When a lawn tractor's driver presses the pedal, the drive belt goes slack and could jump off the engine pulley. This part keeps it in the groove; two are fitted per machine, 40,000 a year. Measure from the crankshaft axis and down from the flat underside of the engine's mounting plate. The pulley's rim has a radius of 46 mm. The belt is 13 mm wide and 10 mm deep, its back runs at 45 mm radius, and its middle lies 40 mm down. An M8 engine bolt, screwed up through the plate at 127 mm radius, is available for fixing. A clutch 136 mm across begins 59 mm down. The belt only brushes the part, amid dust and wet grass.

The load is only a slack belt's touch, so a strip of 3 mm S235, 20 mm wide, is enough. It is stamped, bent once and zinc plated.

The foot lies against the plate under the engine bolt, through a 9 mm hole, so it needs no fixing of its own. The other leg turns down beside the pulley with its face at 50 mm radius. That leaves 4 mm to the rim and 5 mm to the belt's back. The belt is 10 mm deep, so it can't climb out through the gap, yet it runs free when tight.

The leg ends 50 mm down. This covers the belt's lower edge at 46.5 mm and stays 9 mm above the clutch. One bolt doesn't fix the angle, so the fitter must square the keeper to the pulley while tightening.

The model, in CadQuery:

```python
"""Belt keeper. Built upside down, on the crank's axis; an engine bolt holds it."""

import cadquery as cq

RAIL_LOW = 345
BRACKET_T = 3
M8 = 9
DRIVE_BELT_Z = 305
ENGINE_BOLT_R = 127
KEEPER_R = 50
KEEPER_W = 20

KEEPER = [
    (KEEPER_R, 0),
    (ENGINE_BOLT_R + 12, 0),
    (ENGINE_BOLT_R + 12, BRACKET_T),
    (KEEPER_R + BRACKET_T, BRACKET_T),
    (KEEPER_R + BRACKET_T, RAIL_LOW - DRIVE_BELT_Z + 10),
    (KEEPER_R, RAIL_LOW - DRIVE_BELT_Z + 10),
]

result = (
    cq.Workplane("XZ", origin=(0, KEEPER_W / 2, 0))
    .polyline(KEEPER)
    .close()
    .extrude(KEEPER_W)
    .edges("|Y")
    .edges(cq.selectors.NearestToPointSelector((KEEPER_R + BRACKET_T, 0, BRACKET_T)))
    .fillet(BRACKET_T)
    .edges("|Y")
    .edges(cq.selectors.NearestToPointSelector((KEEPER_R, 0, 0)))
    .fillet(2 * BRACKET_T)
    .faces("<Z")
    .workplane(origin=(ENGINE_BOLT_R, 0, 0))
    .hole(M8)
)
```
